This part carries the motor and the start switch of a vortex mixer. Zero is the motor shaft's axis at the part's underside; x is to the right, y to the front, z up.

- Frame: two iron cheeks, centred at x ±42, about 16 wide, with M5 threads at (±42, -11), (-42, 37) and (39, 31). The last takes a pillar.
- Motor, hung below: M4 studs at (±24, 0). Its 20 mm bearing housing rises to z 4, and its terminals, at (±6, 44), to z 7.
- Switch: mounting face 29 behind the axis, M3 screws at x 1.9, z 25.5 and x 24.1, z 35.8. It needs 1 mm of height adjustment each way.
- A fan of 22.5 radius turns between z 12 and 39.
- An M4 earth point at x 10, z 10, on the switch's side.
- Two cable ties hold the mains wires to the part, through holes at (-42.5, 49.5) and, beside the switch, at x -13.5, z 11.

One motor stud may pull with 40 N. 10,000 a year.

Motor and switch need faces at right angles to each other, so one blank of 2 mm S355 is pierced, cut out and bent once. At 10,000 a year a stamping die pays, and zinc plating keeps the earth point conductive.

The flat part is 98 mm wide and lies on both cheeks. A 39 mm gap, open to the front, lets the bearing housing and the terminals through. Behind it a 10 mm bridge joins the two sides.

The worst stud load is 40 N, about 21 mm from the nearest frame screw. Counting only 20 mm of the width, that is 840 / 13.3 = 63 MPa, far below yield.

The upright is 50 mm wide and 43 mm high, bent to a 2 mm inside radius. Its inner face stands 27 mm behind the axis, 4.5 mm clear of the fan. The switch's holes are upright slots, 3.3 mm wide with 2 mm between their end centres, which gives the adjustment asked for.

The part in build123d (millimetres):

```python
"""Motor plate. The motor hangs under it on spacers, bearing and tabs through the gap; the upright carries the touch switch.

The origin lies at the underside, 31 in front of the motor shaft's axis. Heights in the constants are the whole mixer's, where the underside is at 68.
"""

from build123d import *

AXIS_Y = -31
MOTOR_STUDS = 48
HOUSING_D = 20
PLATE_Z, PLATE_T, PLATE_BEND_R, PLATE_W, PLATE_Y, PLATE_GAP = 68, 2, 2, 98, (-52, 25), 39
PLATE_SCREWS, PILLAR_AT = [(-42, -42), (42, -42), (-42, 6)], (39, 0)
TIE_AT, UPRIGHT_TIE, EARTH_AT = (-42.5, 18.5), (-13.5, 79), (10, 78)  # x, y on the plate; x, z on its upright
PLATE_HOLES = [(at, 5.5) for at in (*PLATE_SCREWS, PILLAR_AT, TIE_AT)] + [((s * MOTOR_STUDS / 2, AXIS_Y), 4.5) for s in (-1, 1)]
UPRIGHT_HOLES = [(UPRIGHT_TIE, 5.5), (EARTH_AT, 4.3)]
UPRIGHT_X, UPRIGHT_Y, UPRIGHT_TOP = (-20, 30), -58, 111  # y of its inner face
ARM_Z = 116
SWITCH_T = 10.3
SWITCH_HOLES = [(-11.1, 5.15), (11.1, -5.15)]
SWITCH_GAP = 0.2
LEVER_AT = (-11.5, 8.2)
LEVER_L = 25
LEVER_TILT = 6.9
ROLLER_D = 4.8
ROLLER_RISE = 3.6
SWITCH_SLOT, SWITCH_SLOT_W = 1, 3.3  # it is set up or down in its slots, to click 0.6 before the stroke ends
SHIELD_T = 0.25
PLATE_TOP = PLATE_Z + PLATE_T
SWITCH_Y = UPRIGHT_Y - PLATE_T - SHIELD_T - SWITCH_T / 2
UPRIGHT_SEAT = Pos(0, UPRIGHT_Y) * Rot(90, 0, 0)
LEVER_SEAT = Pos(*LEVER_AT, SWITCH_T / 2) * Rot(0, 0, LEVER_TILT)  # this and the roller: in the switch
ROLLER_AT = (LEVER_SEAT * Pos(LEVER_L, ROLLER_RISE)).position
SWITCH_SEAT = Plane((round(ROLLER_AT.X), SWITCH_Y - SWITCH_T / 2, ARM_Z - SWITCH_GAP - ROLLER_D / 2 - ROLLER_AT.Y), x_dir=(-1, 0, 0), z_dir=(0, 1, 0)).location


def plate_outline(end):
    """The plate seen from above, with the strip for the upright running back to y = end."""
    with BuildSketch() as outline:
        with Locations((0, sum(PLATE_Y) / 2)):
            Rectangle(PLATE_W, PLATE_Y[1] - PLATE_Y[0])
        with Locations((0, AXIS_Y - HOUSING_D / 2 - 1)):
            Rectangle(PLATE_GAP, 100, align=(Align.CENTER, Align.MIN), mode=Mode.SUBTRACT)
        with Locations((UPRIGHT_X[0], end)):
            Rectangle(UPRIGHT_X[1] - UPRIGHT_X[0], PLATE_Y[0] - end, align=Align.MIN)
        fillet(outline.vertices().filter_by(lambda v: v.Y > end + 1), PLATE_T)
    return outline.sketch


def upright_outline(bottom):
    """The upright in the product's x and z, from bottom up."""
    left, right = UPRIGHT_X
    with BuildSketch(mode=Mode.PRIVATE) as outline:
        Polygon((left, bottom), (right, bottom), (right, UPRIGHT_TOP), (left, UPRIGHT_TOP), align=None)
        fillet(outline.vertices().group_by(Axis.Y)[-1], PLATE_T)
    return outline.sketch


def switch_screws():
    return [(SWITCH_SEAT * Pos(x, y)).position for x, y in SWITCH_HOLES]


start = UPRIGHT_Y + PLATE_BEND_R
with BuildPart() as plate:
    with BuildSketch(Plane.YZ.offset(UPRIGHT_X[0])):
        with Locations((start, PLATE_BEND_R + PLATE_T)):
            Circle(PLATE_BEND_R + PLATE_T)
            Circle(PLATE_BEND_R, mode=Mode.SUBTRACT)
            Rectangle(10, 10, align=Align.MAX, mode=Mode.INTERSECT)
    extrude(amount=UPRIGHT_X[1] - UPRIGHT_X[0])
    with BuildSketch():
        add(plate_outline(start))
        for at, d in PLATE_HOLES:
            with Locations(at):
                Circle(d / 2, mode=Mode.SUBTRACT)
    extrude(amount=PLATE_T)
    with BuildSketch(Plane(Pos(0, 0, -PLATE_Z) * UPRIGHT_SEAT)):
        add(upright_outline(PLATE_TOP + PLATE_BEND_R))
        for at, d in UPRIGHT_HOLES:
            with Locations(at):
                Circle(d / 2, mode=Mode.SUBTRACT)
        with Locations(*[(p.X, p.Z) for p in switch_screws()]):
            SlotCenterToCenter(2 * SWITCH_SLOT, SWITCH_SLOT_W, rotation=90, mode=Mode.SUBTRACT)
    extrude(amount=PLATE_T)

result = plate.part
```
